- Holds a small gear motor above a chassis plate in a bench tester; the motor turns a cam that works a lever.
- Datum: the motor's front face and the chassis top, below the shaft. x runs toward the cam, y across.
- Shaft 35 mm up. Gearbox 37 mm across, its centre 7 mm above the shaft, with six M3 threads evenly spaced on a 31 mm circle about that centre, one of them straight above it. A boss, 12 mm across and 6 mm long, surrounds the shaft.
- Motor: 170 g, 60 mm long, 1 N m rated, 2 N m stalled.
- The cam starts at x = 7, with a radius of up to 17 mm. The lever below it also starts at x = 7 and must stay free.
- The chassis has M4 threads at x = -10, y = ±14, screwed from above before the motor goes on.
- The chassis ends at y = 23.
- Indoor use; 400 a year.

Only 7 mm lie between the motor's face and the cam. The upright plate takes 5.5 mm of that and leaves 1.5 mm. Two of the motor's screws sit 13.4 mm from the shaft, behind the cam, so all three are countersunk M3 and no head stands out. Only the motor's boss does, by 0.5 mm, which leaves 1 mm between it and the cam. Three of the six threads are enough for 170 g.

The foot points back under the motor, because the lever needs the cam's side. It is 18 mm long and 6 mm thick. The gearbox starts 23.5 mm above the chassis (35 + 7 - 18.5), so there is room for the screw heads. The screws stand 28 mm apart: a stalled motor's 2 N m of torque alone adds at most 2000/28 = 71 N to one of them, little for an M4.

The bracket is milled from aluminium as one angle, which keeps plate and foot square, and so the shaft level. It is 40 mm wide, which covers the gearbox and stays within the chassis, and 63 mm high, 5.5 mm above the top screw. A 12.5 mm hole clears the boss.

The part in FreeCAD (millimetres):

```python
"""Motor bracket. x = 0 on the motor's face, z = 0 on the chassis."""

import math
import FreeCAD as App
import Part
from FreeCAD import Vector

LEFT = Vector(-1, 0, 0)
RIGHT = Vector(1, 0, 0)
UP = Vector(0, 0, 1)
SIDES = (-1, 1)


def sin(degrees):
    return math.sin(math.radians(degrees))


def cos(degrees):
    return math.cos(math.radians(degrees))


def ring(radius, angles, z=0.0, x=0.0, y=0.0):
    """Points on a circle about the z axis, or about (x, y)."""
    return [Vector(x + radius * cos(a), y + radius * sin(a), z) for a in angles]


PAD_Z = 451
CHASSIS_T = 8
DECK = PAD_Z + CHASSIS_T
CAM_Z = 494
MOTOR_OFFSET = 7
MOTOR_BOSS = 12
MOTOR_HOLES = ring(15.5, range(30, 360, 60), y=-MOTOR_OFFSET)  # in the motor's own frame
MOTOR_SCREWS = MOTOR_HOLES[::2]
MOTOR_PLATE = 5.5
MOTOR_PLATE_W = 40
MOTOR_PLATE_TOP = 28
MOTOR_FOOT = 6
MOTOR_FOOT_L = 18
MOTOR_FOOT_SCREWS = [Vector(-10, s * 14, 0) for s in SIDES]
METRIC = {2: (0.4, 2.4, 3.8, 1.5), 2.5: (0.45, 2.9, 4.5, 2), 3: (0.5, 3.4, 5.5, 2.5), 4: (0.7, 4.5, 7, 3), 5: (0.8, 5.5, 8.5, 4), 6: (1, 6.6, 10, 5), 8: (1.25, 9, 13, 6), 10: (1.5, 11, 16, 8)}


def drill(shape, d, depth, points, way):
    return shape.cut([Part.makeCylinder(d / 2, depth, p, way) for p in points])


def clear(shape, d, depth, points, way):
    """Clearance holes for a screw."""
    return drill(shape, METRIC[d][1], depth, points, way)


def countersink(shape, d, depth, points, way):
    shape = clear(shape, d, depth, points, way)
    return shape.cut([Part.makeCone(1.12 * d, 0, 1.12 * d, p, way) for p in points])


BRACKET_AXIS = CAM_Z - DECK
MOTOR_SEATS = [Vector(MOTOR_PLATE, -p.x, BRACKET_AXIS - p.y) for p in MOTOR_SCREWS]

half, top = MOTOR_PLATE_W / 2, BRACKET_AXIS + MOTOR_PLATE_TOP

plate = Part.makeBox(MOTOR_PLATE, MOTOR_PLATE_W, top, Vector(0, -half, 0))
corners = [e for e in plate.Edges
           if e.CenterOfMass.z > top - 0.01 and abs(e.Length - MOTOR_PLATE) < 0.01]
plate = plate.makeFillet(8, corners)
foot = Part.makeBox(MOTOR_FOOT_L, MOTOR_PLATE_W, MOTOR_FOOT, Vector(-MOTOR_FOOT_L, -half, 0))

part = plate.fuse(foot).removeSplitter()
part = drill(part, MOTOR_BOSS + 0.5, MOTOR_PLATE, [Vector(0, 0, BRACKET_AXIS)], RIGHT)
part = countersink(part, 3, MOTOR_PLATE, MOTOR_SEATS, LEFT)
part = clear(part, 4, MOTOR_FOOT, MOTOR_FOOT_SCREWS, UP)

result = part
Part.show(result)
```
